When a robot backs onto its dock, two contacts at its rear meet sprung pads and take 8 A at 29.4 V. Design one contact; 1600 are needed a year. It sits on a 2 mm insulating plate with a 6.6 mm hole, its neighbour is 27 mm away, and it looks out through a 15.8 mm hole in a cover whose outer face lies 12 mm in front of the plate. It must stand proud of that cover. Behind the plate an M4 × 8 screw and ring lug connect the lead, and the joint must not loosen as the plastic creeps. Floors are damp, and disinfectant mist settles on everything.

Current has to pass from lug to pad through metal that stays tight, so the contact is one turned piece of free-cutting brass, nickel-plated against damp and disinfectant.

The head is 15 mm across, a broad target for the dock's pad, with 0.4 mm of air round it in the cover's hole. At 14 mm long it stands about 2 mm proud of the cover. Its edges are chamfered 0.4 mm, so the pad slides on without catching.

Behind the head a shank of 6.4 mm passes the plate's hole. It is 2 mm long, as thick as the plate, so the screw clamps the lug on brass. Without the shank the screw's force would go through the plastic, which creeps and lets the joint loosen and heat up.

The M4 thread is 9.5 mm deep, more than the screw can reach. Its drilled hole stops 3.5 mm short of the contact face.

CAD program (CadQuery, mm):

```python
"""Charge contact."""

import cadquery as cq

PITCH = {3: 0.5, 4: 0.7, 5: 0.8, 6: 1, 12: 1.5, 27: 1.5}
SHEET = 2
POST_CHAMFER = 0.4
CONTACT_D, CONTACT_L, CONTACT_TAP, CONTACT_DRILL = 15, 14, 9.5, 12.5
CONTACT_SHANK = (6.4, SHEET)  # through the insulating plate, so that the screw clamps the lead's lug on brass

contact = (
    cq.Workplane("XY")
    .circle(CONTACT_D / 2)
    .extrude(CONTACT_L)
    .edges("%CIRCLE")
    .chamfer(POST_CHAMFER)
    .faces("<Z")
    .workplane()
    .circle(CONTACT_SHANK[0] / 2)
    .extrude(CONTACT_SHANK[1])
    .faces("<Z")
    .edges()
    .chamfer(POST_CHAMFER)
    .faces("<Z")
    .workplane()
    .hole(4, CONTACT_TAP)  # M4
    .faces("<Z")
    .workplane()
    .hole(4 - PITCH[4], CONTACT_DRILL)
)

result = contact
```
